This is the fixed foot of a six-axis welding arm that hangs from a carriage. Heights count down from its mounting face, sideways sizes from the first joint's axis. A flat plate above takes four M10 screws on a 154 mm square and two 8 mm dowels at ±84 mm, and closes the top. The joint's drive has a 107 mm flange with six M5 screws on a 96 mm circle, seated at 118 mm. Its motor, 84 mm across, reaches back up to 53 mm; its gear, 86 mm across, goes down to 164 mm, and the gear's 60 mm output to 168 mm. The turning link begins at 165 mm. On one side, 122 mm out, an 88 mm square connector plate is centred at 62 mm, with M4 screws on a 74 mm square. The joint gives 178 N m at peak; the arm tilts the foot with up to 300 N m. It must keep out weld dust. Thirty a year.

The part is a drum with a side box, open at both ends: the plate shuts it above, and the drive's flange, bedded on its ledge in liquid gasket, shuts it below. Milled from solid it would be mostly chips, and 30 a year don't pay for a die. So it is sand-cast in A356 round a core, heat-treated to T6, and milled from the three sides that have seats, with 1.6 mm or more left on for that.

The foot is 190 mm square and 18 mm thick, which gives the M10 threads their full depth in aluminium. The 300 N m of tilt puts at most about 1.4 kN on a screw, when the arm reaches out over a corner and two screws 218 mm apart take it.

The drum tapers from about 156 to 150 mm for draft, with walls of about 7 mm. Inside, a 12 mm ledge carries the drive: its 84 mm bore centres the motor, and the M5 threads go right through. The drum ends at 164 mm, 1 mm short of the turning link.

The side box opens into the drum. Its milled face has a 70 mm opening behind the connectors and lets the plate be sealed all round.

The part in OpenSCAD (millimetres):

```openscad
// Arm base, drawn upside down: z = 0 is the mounting face, and z grows downward as the arm hangs. The connector plate's side looks along -y, and the dowels lie on x.

$fn = 192;
eps = 0.01;

TIGHT = 0.02;
STOCK = 2;  // left on castings for machining
BASE_H = 164;

// large module
LARGE_FLANGE = 107;
LARGE_CIRCLE = 96;
LARGE_SCREW = 5;
LARGE_COUNT = 6;
LARGE_SHELL = 84;

FOOT = 190;
FOOT_H = 18;
FOOT_BOLTS = 154;
BASE_D = 152;
PLUG_BOX = [96, 110];
PLUG_Y = 122;
PLUG_Z = 62;
FOOT_DOWEL = [8, 24];  // they locate the arm on its carriage
FOOT_DOWELS = [-84, 84];
PLUG_SCREWS = [for (x = [-37, 37], z = [-37, 37]) [x, z]];
J1_SEAT = 118;

// Points on a bolt circle; the first lies half a pitch from x.
function ring_of(diameter, count) =
    [for (k = [0 : count - 1]) let (a = (k + 0.5) * 360 / count) diameter / 2 * [cos(a), sin(a)]];

function square_of(side) = [for (x = [-1, 1], y = [-1, 1]) [x, y] * side / 2];

// A block with rounded corners, whose sides lean inward by taper degrees.
module oblong(x0, x1, y0, y1, r, h, taper = 0) {
    hull()
        for (x = [x0 + r, x1 - r], y = [y0 + r, y1 - r])
            translate([x, y, 0])
                cylinder(r1 = r, r2 = r - h * tan(taper), h = h);
}

// Holes up from the mounting face.
module foot_holes(spots, d, depth) {
    for (s = spots)
        translate([s[0], s[1], -eps])
            cylinder(d = d, h = depth + eps);
}

// Holes down from z = at.
module seat_holes(spots, d, depth, at) {
    for (s = spots)
        translate([s[0], s[1], at - depth])
            cylinder(d = d, h = depth + eps);
}

// Holes into the connector plate's side; spots are (x, z).
module plug_holes(spots, d, depth) {
    for (s = spots)
        translate([s[0], -PLUG_Y - eps, s[1]])
            rotate([-90, 0, 0])
                cylinder(d = d, h = depth + eps);
}

// Pocket, pilot bore and tapped holes for a motor's or a reducer's flange.
module module_seat(at, above, wall = 14, room = 2) {
    seat_holes([[0, 0]], LARGE_FLANGE + room, above, at + above);
    seat_holes([[0, 0]], LARGE_SHELL, wall, at);
    seat_holes(ring_of(LARGE_CIRCLE, LARGE_COUNT), LARGE_SCREW, 3 * LARGE_SCREW, at);
}

module base_skin() {
    translate([0, 0, -STOCK]) {
        oblong(-FOOT / 2, FOOT / 2, -FOOT / 2, FOOT / 2, 16, FOOT_H + STOCK, taper = 2);
        cylinder(r1 = BASE_D / 2 + 2, r2 = BASE_D / 2 - 1, h = BASE_H + 2 * STOCK);
        oblong(-PLUG_BOX[0] / 2 - 2, PLUG_BOX[0] / 2 + 2, -PLUG_Y - STOCK - 2, 0, 3.5,
               PLUG_BOX[1] + STOCK, taper = 1.2);
    }
}

module base_core() {
    rotate_extrude()
        polygon([
            [0, -STOCK],
            [BASE_D / 2 - 5, -STOCK],
            [BASE_D / 2 - 7, J1_SEAT - 18],
            [BASE_D / 2 - 13, J1_SEAT - 12],
            [LARGE_SHELL / 2 - STOCK, J1_SEAT - 12],
            [LARGE_SHELL / 2 - STOCK, J1_SEAT + STOCK],
            [BASE_D / 2 - 12, J1_SEAT + STOCK],
            [BASE_D / 2 - 8, J1_SEAT + 6],
            [BASE_D / 2 - 8, BASE_H + STOCK],
            [0, BASE_H + STOCK]
        ]);
    translate([0, 0, -STOCK])
        oblong(-PLUG_BOX[0] / 2 + 7, PLUG_BOX[0] / 2 - 7, -PLUG_Y + 8, -40, 6, PLUG_BOX[1] - 5);
}

module base_cuts() {
    // mounting face
    translate([-100, -130, -STOCK - 1])
        cube([200, 230, STOCK + 1]);
    foot_holes(square_of(FOOT_BOLTS), 10, FOOT_H + eps);
    foot_holes([for (x = FOOT_DOWELS) [x, 0]], FOOT_DOWEL[0] - TIGHT, FOOT_DOWEL[1] / 2 + 1);

    // top face and motor seat
    translate([-80, -80, BASE_H])
        cube([160, 160, STOCK + 1]);
    module_seat(J1_SEAT, STOCK + 1);

    // connector plate's face
    translate([-55, -PLUG_Y - 5, -5])
        cube([110, 5, 120]);
    plug_holes([[0, PLUG_Z]], 70, 10);
    plug_holes([for (s = PLUG_SCREWS) [s[0], PLUG_Z + s[1]]], 4, 10);
}

difference() {
    base_skin();
    base_core();
    base_cuts();
}
```
